When a fork truck lifts the cell, its lifting beams try to turn in their joints with the legs, and a stiffener is wanted in each of these corners. The beam's level top, 80 mm wide, meets the upright face of an 80 mm square leg at a right angle; a weld runs across the corner and another along the middle of the beam's top. The leg is a tube and the beam a channel open below, both of 4 mm steel. The beam is 122 mm high, the joint sees up to 1.4 kNm, which tends to close the angle above the beam, and the steel frame is welded and then painted. A year's cells take 480 stiffeners.

A flat triangle does this with one laser cut and no bend. It is 6 mm S235, like the steel around it, and stands upright on the middle of the beam. There it lies right on the seam along the beam's top, whose bead would hold it off by a millimetre or two. So the frame's welder grinds the bead flush for 110 mm from the leg, 5 mm past the plate's tip, before the plate is set. Only what stands above the sheet comes off, so that the beam's wall keeps its 4 mm.

Its sides are 105 mm, so the joint grows from 122 to 227 mm in height. The push on the plate centres on the middle of its weld to the leg, about 178 mm above the beam's lower edge. The 1.4 kNm then becomes a couple of about 7.8 kN, or 11 kN along the slope of the plate. Across the plate, from the inner corner to the sloping edge, there are 73 mm of steel, or about 440 mm², so direct stress is near 25 MPa. Lifting compresses the plate, and its 140 mm free edge is short enough for 6 mm. It also presses on the middle of 4 mm walls, 80 mm wide. With their edges free to turn, their surface would start to yield near 5 kN, so a full load may leave a slight dent there; but even then they fold only near 15 kN, about twice the 7.8 kN.

The inner corner is cut off by 8 mm to clear the weld between beam and leg. The two far tips end in 6 mm blunt edges, because a sharp point would burn away under the arc.

The part in FreeCAD (millimetres):

```python
"""Gusset."""

import FreeCAD as App
import Part
from FreeCAD import Vector

# It stands on the seam along the beam's top, whose bead is first ground flush for 110 mm from the leg
GUSSET = dict(side=105, thick=6)

side = GUSSET["side"]
points = [(8, 0), (side, 0), (side, 6), (6, side), (0, side), (0, 8)]
profile = Part.makePolygon([Vector(x, y, 0) for x, y in points + points[:1]])

result = Part.Face(profile).extrude(Vector(0, 0, GUSSET["thick"]))
Part.show(result)
```
